This piece carries the tool end of a handling robot's wrist and tilts ±125°. Datum: centre of the tilt axis, y along that axis, z toward the tool.

- y −119: a cover with a Ø194 spigot and twelve M6 on Ø207 brings in the tilt torque, 2,200 N m at peak.
- y 67 to 80: a ball bearing, Ø80 outside, loaded up to 13 kN.
- Between them sits the fixed housing: Ø190 from y −82 to −38, narrowing to Ø154 at y −22 and ending at y 60. Its neck is Ø124, with a flat polyurethane buffer on each side that reaches 64 mm from the neck's axis and stops the tilt just past ±125°.
- z 190: a reducer with a Ø132 spigot and twelve M6 on Ø151.
- Three gears, Ø70 over the teeth, run in grease at z 0, 66 and 132, y 82 to 98. The middle one turns on a Ø12 pin, the last in a Ø55 sleeve.

The payload is 165 kg, centred 455 mm out. Paper dust outside. We build 200 a year.

The piece is a fork with two closed rooms in it, one for the gears and one behind the reducer. At 200 a year a ductile iron sand casting with cores gives both; only seats and faces are milled.

The near cheek is a ring, Ø222 outside. Its Ø194 bore leaves a 14 mm wall and 2 mm round the fixed housing's Ø190.

The far cheek holds the gear room, 84 mm wide and open outward. The Ø80 bearing goes in through it and stops on a 3 mm lip. A boss 2 mm high between the cheeks gives that lip its metal. A flat cover then closes the room on a face at y 107.

The bridge joining the cheeks starts at z 96. Its flanks are cut at an angle, so that they pass the neck with 3 mm to spare at ±125°. They are then 1 mm off its buffers, and strike them flat if the tilt runs on. It ends in a Ø166 nose for the reducer. Tapped ports on opposite sides let fresh grease through both rooms.

The part in build123d (millimetres):

```python
"""Swing body."""

from math import acos, atan2, cos, hypot, radians, sin
from typing import NamedTuple
from build123d import *

STOCK = 3  # on cast faces that are machined
LEAD = 1  # lead-in of seats and spigots
TIGHT = 0.012  # interference of a ball bearing's rings (k5 and N7, with C3 clearance)
PITCH = {3: 0.5, 4: 0.7, 5: 0.8, 6: 1, 8: 1.25, 10: 1.5, 12: 1.75, 16: 2, 20: 2.5}
TAP_DRILL = {3: 2.5, 4: 3.3, 5: 4.2, 6: 5, 8: 6.8, 10: 8.5, 12: 10.2, 16: 14, 20: 17.5}
DOWELS = {6: 14, 8: 16, 10: 24}
GAUGE_PIN = 6
RING_HIGH = 278
TABLE_Z = 366
NECK_R = 62
HEAD_R = 95
HEAD_NEAR = -64
HEAD_FAR = 60
FORK_GAP, FORK_R, FORK_BORE_R, FORK_NEAR, FORK_RING = 66, 111, 97, -86, -119
FAR_CHEEK_R, FORK_FAR = 78, 107
BRIDGE_FROM, NOSE_R, NOSE_END = 96, 83, 190
CROSS_AT, CROSS_FLOOR, CROSS_POCKET_R, NOSE_ROOM_R = 132, 80, 42, 30
FORK_SEAT, FORK_LIP, FORK_BOSS_R = 67, 3, 46  # the far cheek's bearing stops on a lip, in a low boss between the cheeks
SLEEVE_D = 55
CARTRIDGE_PILOT = 96
BEARINGS = {"6002": (15, 32, 9), "6804": (20, 32, 7), "6808": (40, 52, 7), "6008": (40, 68, 15), "6911": (55, 80, 13), "6011": (55, 90, 18), "6012": (60, 95, 18), "32016": (80, 125, 29)}


def ring(radius, count, start=0):
    return [(radius * cos(radians(start + 360 * k / count)), radius * sin(radians(start + 360 * k / count))) for k in range(count)]


def around(radius, angles):
    return [(radius * cos(radians(a)), radius * sin(radians(a))) for a in angles]


def posts(radius, count, step, start):
    """Three groups of screws, one on each post of a reducer's carrier."""
    return around(radius, [start + 120 * g + step * (k - (count - 1) / 2) for g in range(3) for k in range(count)])


class Reducer(NamedTuple):
    """A two-stage cycloidal reducer; the case's mounting face at z = 0, the output toward +z. Radii and heights."""
    flange: tuple
    spigot: tuple
    body: tuple
    carrier: tuple
    pilot: tuple  # on the output face: a spigot, or with a negative height a recess
    bore: float
    case_screws: tuple  # size, places, length
    output_screws: tuple
    dowel: tuple  # diameter, place on the carrier; the case's lies on its screws' circle, on +x
    ratio: float


TURRET_BOLTS = around(168, (40, 53, 66, 79, 99, 109, 194, 226, 312, 325, 338, 351))
REDUCER = {
    1: Reducer((242, 38), (205, 36), (218, 82), (186, TABLE_Z - RING_HIGH), (148, 6), 66, (12, ring(230, 24, 7.5), 60), (16, TURRET_BOLTS, 90), (10, around(168, [150])), 42),
    2: Reducer((187, 28), (160, 75), (162, 44), (146, 50), (60, 6), 26, (12, ring(174, 18, 10), 50), (16, posts(112, 5, 18, 90), 70), (10, [(0, 84)]), 209),
    3: Reducer((168, 24), (142, 62), (143, 39), (124, 45), (50, 6), 26, (12, ring(155, 16, 11.25), 45), (16, posts(88, 4, 22, 90), 80), (10, [(0, 66)]), 161),
    4: Reducer((106, 38), (84, 20), (89, 60), (84, 67), (CARTRIDGE_PILOT / 2, -6), 38, (8, ring(97, 16, 11.25), 55), (8, ring(77, 16, 11.25), 55), (6, [(77, 0)]), 91),
    5: Reducer((HEAD_R, 18), (80, 17), (79, 46), (70, HEAD_NEAR - FORK_RING), (25, 6), 18, (8, ring(87.5, 16, 11.25), 30), (8, posts(56, 5, 18, 60) + posts(40, 2, 28, 60), 25), (6, [(50, 0)]), 119),
    6: Reducer((83, 20), (66, 24), (68, 38), (62, 45), (20, 6), 14, (6, ring(75.5, 12, 15), 35), (8, around(50, [at + way * 12 for at in range(60, 360, 60) for way in (-1, 1)]), 25), (6, [(-40, 0)]), 79),
}


def facing(side, at=0, centre=(0, 0)):
    """A face that looks along that side. Its x and y are y and z on an X face (z turned over on -X), x and z on a Y face (z turned over on +Y), x and y on a Z face (y turned over on -Z)."""
    u, v = centre
    origin = {"X": (at, u, v), "Y": (u, at, v), "Z": (u, v, at)}[side[1]]
    way = [(1 if side[0] == "+" else -1) * (side[1] == axis) for axis in "XYZ"]
    return Plane(origin, (0, 1, 0) if side[1] == "X" else (1, 0, 0), way)


class Holes(NamedTuple):
    """Holes that go into a face: "drill", "tap", "ream" or "seat" (a bore with a lead-in)."""
    face: Plane
    points: list
    d: float
    depth: float
    kind: str = "drill"
    through: bool = False
    sink: tuple = ()  # counterbore: diameter, depth
    lead: float = LEAD
    mouth: float = 0  # depth of the countersink on a hole that stays open

    def places(self):
        return [self.face.location * Pos(x, y, -self.sink[1] if self.sink else 0) for x, y in self.points]


def tapped(face, points, size, depth, through=False, mouth=0):
    return Holes(face, points, size, depth, "tap", through, mouth=mouth)


def seat(face, d, depth, points=((0, 0),), lead=LEAD):
    return Holes(face, points, d, depth, "seat", lead=lead)


def dowel(face, d, points):
    return Holes(face, points, d, DOWELS[d] / 2 + 1, "ream")


def case_dowel(face, axis):
    r = REDUCER[axis]
    return dowel(face, r.dowel[0], [(hypot(*r.case_screws[1][0]), 0)])


def gauge(face):
    return Holes(face, CENTRE, GAUGE_PIN, GAUGE_PIN, "ream")


def port(name, face, long, d=TAP_DRILL[8], deep=10):
    """A drilled way for grease, tapped at its mouth."""
    return {f"{name} way": Holes(face, CENTRE, d, long, "drill", True), name: tapped(face, CENTRE, 8, deep)}


def radial(angle, radius, z):
    """A face that looks outward from the z axis."""
    return Plane(Rot(0, 0, angle) * facing("+X", radius, (0, z)).location)


CENTRE = [(0, 0)]


def outline(points, radius=0):
    """A polygon, rounded by radius or by a corner's own third size."""
    area = sum(a[0] * b[1] - b[0] * a[1] for a, b in zip(points, points[1:] + points[:1]))
    points = points if area > 0 else points[::-1]
    with BuildSketch() as sketch:
        Polygon(*[p[:2] for p in points], align=None)
        for p in points:
            if size := (p[2] if len(p) > 2 else radius):
                fillet(sketch.vertices().sort_by_distance((p[0], p[1], 0))[0], size)
    return sketch.sketch


def disc(radius, points=CENTRE):
    with BuildSketch() as sketch:
        with Locations(*points):
            Circle(radius)
    return sketch.sketch


def slot(long, wide, at=(0, 0), turn=0):
    with BuildSketch() as sketch:
        with Locations(at):
            SlotOverall(long, wide, rotation=turn)
    return sketch.sketch


def boss(face, sketch, high, draft=0, mode=Mode.ADD):
    """Extrudes a sketch from a face, outward or with a negative height inward."""
    extrude(face * sketch, abs(high), dir=face.z_dir * (1 if high > 0 else -1), taper=draft, mode=mode)


def pocket(face, sketch, deep, draft=0):
    boss(face, sketch, -deep, draft, Mode.SUBTRACT)


def spin(profile, face=Plane.XY, mode=Mode.ADD):
    """Revolves a profile (r, z) about a face's normal; a third size rounds that corner."""
    revolve(Plane(face.origin, face.x_dir, -face.y_dir) * outline(profile), Axis(face.origin, face.z_dir), mode=mode)


def hole_form(h):
    r = h.d / 2
    if h.kind == "seat":
        side = [(r + h.lead, 0), (r, -h.lead), (r, -h.depth), (0, -h.depth)]
    elif h.through:
        side = [(r, 0), (r, -h.depth), (0, -h.depth)]
    elif h.kind == "tap":
        core, floor = TAP_DRILL[h.d] / 2, -h.depth - 2 * PITCH[h.d]
        side = [(r, 0), (r, -h.depth), (core, -h.depth), (core, floor), (0, floor - 0.6 * core)]
    else:
        side = [(r, 0), (r, -h.depth), (0, -h.depth - 0.6 * r)]
    if h.mouth:
        side = [(r + h.mouth, 0), (r, -h.mouth), *side[1:]]
    if h.sink:
        side = [(h.sink[0] / 2, 0), (h.sink[0] / 2, -h.sink[1]), (r, -h.sink[1]), *side[1:]]
    with BuildPart() as form:
        spin([(0, 0), *side])
    return form.part


def drill(*sets):
    for h in sets:
        form = hole_form(h)
        with Locations(*[h.face.location * Pos(x, y) for x, y in h.points]):
            add(form, mode=Mode.SUBTRACT)


def rim(part, axis, at):
    """The outer edges of the flat faces that lie at that height along an axis."""
    return [e for f in part.faces().filter_by(axis).filter_by_position(axis, at - 0.01, at + 0.01) for e in f.outer_wire().edges()]


def tangent(point, centre, radius, side):
    """Where a line from a point touches a circle."""
    angle = atan2(point[1] - centre[1], point[0] - centre[0]) + side * acos(radius / hypot(point[0] - centre[0], point[1] - centre[1]))
    return centre[0] + radius * cos(angle), centre[1] + radius * sin(angle)


RING_SEAT, FAR_FACE, NOSE_FACE, FLOOR_FACE = facing("-Y", FORK_RING), facing("+Y", FORK_FAR), facing("+Z", NOSE_END), facing("+Y", CROSS_FLOOR)
RING_CIRCLE = (FORK_R + FORK_BORE_R - 1) / 2
RING_SCREWS, RING_DOWEL = ring(RING_CIRCLE, 12, 5), around(RING_CIRCLE, [20])
NOSE_PORT_AT = NOSE_END - REDUCER[6].spigot[1] - 9
LID_R = CROSS_POCKET_R + 14
GEAR_COVER_SCREWS = [(way * (LID_R - 7), -at) for way in (-1, 1) for at in (0, CROSS_AT / 2, CROSS_AT)] + [(0, LID_R - 7), (0, -CROSS_AT - LID_R + 7)]
SWING_HOLES = {
    "ring": seat(RING_SEAT, 2 * FORK_BORE_R, -FORK_GAP - FORK_RING),
    "cover": tapped(RING_SEAT, RING_SCREWS, 6, 14),
    "fixture": Holes(RING_SEAT, RING_SCREWS[6::2], TAP_DRILL[6], -FORK_GAP - FORK_RING, "drill", True),  # three go through, and hold it on the mill
    "reducer seat": seat(NOSE_FACE, 2 * REDUCER[6].spigot[0], REDUCER[6].spigot[1] + 1),
    "reducer": tapped(NOSE_FACE, REDUCER[6].case_screws[1], 6, 17),
    "bearing": seat(FLOOR_FACE, BEARINGS["6911"][1] - TIGHT, CROSS_FLOOR - FORK_SEAT),
    "collar": seat(FLOOR_FACE, SLEEVE_D + 5, CROSS_FLOOR - HEAD_FAR, [(0, -CROSS_AT)]),
    "sleeve": seat(facing("+Y", HEAD_FAR), SLEEVE_D, HEAD_FAR - 12, [(0, -CROSS_AT)]),
    "idler": Holes(FLOOR_FACE, [(0, -CROSS_AT / 2)], 12, CROSS_FLOOR - FORK_GAP, "ream", True),
    "gear cover": tapped(FAR_FACE, GEAR_COVER_SCREWS, 5, 12),
    "ring dowel": dowel(RING_SEAT, 6, RING_DOWEL),
    "case dowel": case_dowel(NOSE_FACE, 6),
    "zero 5": gauge(facing("+Y", CROSS_FLOOR + 8, (0, -(LID_R + FAR_CHEEK_R - 4) / 2))),
    "zero 6": gauge(radial(60, NOSE_R, NOSE_END - 12)),
    **port("nose in", radial(0, NOSE_R, NOSE_PORT_AT), NOSE_R - NOSE_ROOM_R + 1),
    **port("nose out", radial(180, NOSE_R, NOSE_PORT_AT), NOSE_R - NOSE_ROOM_R + 1),
    **{f"gears {name}": tapped(facing(side, way * LID_R, (FORK_FAR - 10, at)), CENTRE, 8, LID_R - CROSS_POCKET_R, True) for name, side, way, at in (("in", "+X", 1, CROSS_AT / 4), ("out", "-X", -1, 3 * CROSS_AT / 4))},
}
WRIST_SWING = 125


def gear_track(radius):
    """Round the three spur gears in the far cheek."""
    return slot(CROSS_AT + 2 * radius, 2 * radius, (0, -CROSS_AT / 2), 90)


def cheek_side(radius, end, half):
    """A cheek of the fork: round about axis 5, and straight to the nose."""
    with BuildSketch() as side:
        Circle(radius)
        add(outline([tangent((half, end), (0, 0), radius, -1), (half, end, 6), (-half, end, 6), tangent((-half, end), (0, 0), radius, 1)]))
    return side.sketch


def swing_cheek(radius, y0, y1, edge_at):
    with BuildPart() as cheek:
        boss(facing("-Y", y0), cheek_side(radius, NOSE_END - 42, 66), y0 - y1)
        fillet(rim(cheek, Axis.Y, edge_at), 4)
    return cheek.part


def swing_casting(stock=0):
    free, slope = NECK_R + 3, radians(180 - WRIST_SWING)  # the bridge clears the neck at the end of axis 5's range
    half = lambda at: (at * sin(slope) - free) / cos(slope)
    with BuildPart() as swing:
        spin([(0, BRIDGE_FROM), (NOSE_R, BRIDGE_FROM), (NOSE_R, NOSE_END + stock), (0, NOSE_END + stock)])
        for way in (-1, 1):
            boss(facing("-Y", -NOSE_R - 1), outline([(way * half(BRIDGE_FROM - 1), BRIDGE_FROM - 1), (way * half(NOSE_END), NOSE_END), (way * half(NOSE_END), BRIDGE_FROM - 1)]), -2 * NOSE_R - 2, mode=Mode.SUBTRACT)
        boss(facing("+Y", -FORK_GAP), disc(HEAD_R + 4), FORK_GAP - 22, mode=Mode.SUBTRACT)  # clears the wrist housing's flange
        add(swing_cheek(FORK_R, FORK_NEAR, -FORK_GAP, FORK_NEAR))
        add(swing_cheek(FAR_CHEEK_R, FORK_GAP, CROSS_FLOOR + 8, CROSS_FLOOR + 8))
        boss(RING_SEAT.offset(stock), disc(FORK_R), FORK_RING - FORK_NEAR - 6 - stock)
        boss(FAR_FACE.offset(stock), gear_track(LID_R), FORK_GAP - FORK_FAR - stock)
        boss(facing("-Y", FORK_GAP), disc(FORK_BOSS_R), FORK_GAP - FORK_SEAT + FORK_LIP, 30)
        # cored rooms
        pocket(RING_SEAT.offset(stock), disc(FORK_BORE_R - STOCK), -FORK_GAP - FORK_RING + stock)
        pocket(FAR_FACE.offset(stock), gear_track(CROSS_POCKET_R - stock), FORK_FAR - CROSS_FLOOR)
        pocket(FAR_FACE, disc(BEARINGS["6911"][1] / 2 - 4), FORK_FAR - FORK_SEAT + FORK_LIP)
        pocket(FAR_FACE, disc(SLEEVE_D / 2 - STOCK, [(0, -CROSS_AT)]), FORK_FAR - 12)
        floor = NOSE_END - REDUCER[6].spigot[1] - 1
        spin([(0, CROSS_AT - 12), (NOSE_ROOM_R, CROSS_AT - 12, 4), (NOSE_ROOM_R, floor + stock), (REDUCER[6].spigot[0] - STOCK, floor + stock), (REDUCER[6].spigot[0] - STOCK, NOSE_END + stock), (0, NOSE_END + stock)], mode=Mode.SUBTRACT)
    return swing.part


with BuildPart() as swing:
    add(swing_casting())
    drill(*SWING_HOLES.values())

result = swing.part
```
